Design the sprocket that drives the track of a 3.2 kg robot. Axial sizes run from the track's middle, positive outward.

- The track has a 9.35 mm pitch. Each link has two windows centred at ±9 mm, 3.4 mm wide and 4.5 mm long, and its inner face lies 1.6 mm inside the pin line.
- Guide horns, out to ±6.2 mm, reach 5.8 mm inside the pin line.
- One turn must move the track nine links.
- The shaft is 4 mm across, with a flat 1.5 mm from its axis running from -25.6 to 11 mm.
- A fixed housing ends at -25.6 mm, and a fixed bush starts at 11.4 mm.
- Torque is 0.13 N m at work and 0.48 N m when the track jams, in both directions.
- The track is sometimes slack and must not climb the teeth.
- Indoor use, some dust. 200 a year.

Nine links a turn put the pins on a radius of 13.7 mm and the links' inner faces 11.25 mm from the axis. The root circle of 11.2 mm carries them there. The horns reach to 7.05 mm, so the hub between the two rows of teeth stays at 6.5 mm.

A jam pulls 35 N, or 18 N on a tooth in each row. The root, 2.4 x 3.5 mm, sees about 6 MPa, so PETG is enough. It is printed solid with the axis upright, so layers run along the teeth. Flanks lean only 4° up to 14 mm radius. That is under the angle of friction, so a slack track isn't pushed outward. Above that the tips narrow to find the windows.

The bore is the tighter spot. A flat only 10 mm long would yield under 0.48 N m. I extend the hub as a neck to -25.2 mm, so 36 mm of flat share the load at about 23 MPa. A radial screw hole meets the flat and fixes the sprocket along the shaft.

CAD program (CadQuery, mm):

```python
"""Sprocket. Two rows of teeth on a hub with a D bore. z = 0 in the middle of the track."""

import math
import cadquery as cq

PILOT = 1.6  # for 2 mm tapping screws
HULL_OUT = 33
PLATE = 3.2
BAY = 42  # width of the lane that the track runs in the middle of
SKIRT_IN = HULL_OUT + PLATE + BAY
TRACK_Y = SKIRT_IN - BAY / 2
WINDOW_Y = 9
SPROCKET_TEETH = 9
SPROCKET_ROOT_R, SPROCKET_TIP_R, SPROCKET_T = 11.2, 15, 2.4
TOOTH_W, TOOTH_FLANK, TOOTH_KNEE_R, TOOTH_TIP_W = 3.5, 4, 14, 2.2
SPROCKET_HUB_R, SPROCKET_NECK_R, SPROCKET_END = 6.5, 5, 11
NECK_Y = 31.6
SHAFT_D = 4
SHAFT_FLAT = 1.5

neck, row = NECK_Y + 0.4 - TRACK_Y, WINDOW_Y + SPROCKET_T / 2
foot = SPROCKET_ROOT_R - 0.5
flank = [(r, TOOTH_W / 2 - (r - SPROCKET_ROOT_R) * math.tan(math.radians(TOOTH_FLANK))) for r in (foot, TOOTH_KNEE_R)]
half_tooth = [*flank, (SPROCKET_TIP_R, TOOTH_TIP_W / 2)]

hub = (
    cq.Workplane("XZ")
    .polyline([
        (0, neck),
        (SPROCKET_NECK_R, neck),
        (SPROCKET_NECK_R, -row - 1.5),
        (SPROCKET_HUB_R, -row),
        (SPROCKET_HUB_R, SPROCKET_END),
        (0, SPROCKET_END),
    ])
    .close()
    .revolve(360, (0, 0, 0), (0, 1, 0))
)

wheel_plane = cq.Workplane("XY", origin=(0, 0, WINDOW_Y - SPROCKET_T / 2))
tooth = (
    wheel_plane
    .polyline([*[(r, -w) for r, w in half_tooth], *reversed(half_tooth)])
    .close()
    .extrude(SPROCKET_T)
    .edges("|Z and >X")
    .fillet(0.4)
    .edges("|Z")
    .filter(lambda e: abs(e.Center().x - TOOTH_KNEE_R) < 0.01)
    .fillet(1.5)
)
wheel = wheel_plane.circle(SPROCKET_ROOT_R).extrude(SPROCKET_T)
for i in range(SPROCKET_TEETH):
    wheel = wheel.union(tooth.rotate((0, 0, 0), (0, 0, 1), i * 360 / SPROCKET_TEETH))

sprocket = hub.union(wheel).union(wheel.mirror("XY"))

# D bore, a push fit as printed
bore_r, bore_flat = SHAFT_D / 2 + 0.125, SHAFT_FLAT + 0.125
half_flat = math.sqrt(bore_r**2 - bore_flat**2)
bore = (
    cq.Workplane("XY", origin=(0, 0, neck))
    .moveTo(bore_flat, half_flat)
    .threePointArc((-bore_r, 0), (bore_flat, -half_flat))
    .close()
    .extrude(SPROCKET_END - neck)
)
lead_in = cq.Workplane(obj=cq.Solid.makeCone(SHAFT_D / 2 + 0.5, SHAFT_FLAT, 1, cq.Vector(0, 0, neck)))
pilot = cq.Workplane("YZ").circle(PILOT / 2).extrude(SPROCKET_HUB_R + 1)

result = sprocket.cut(bore).cut(lead_in).cut(pilot)
```
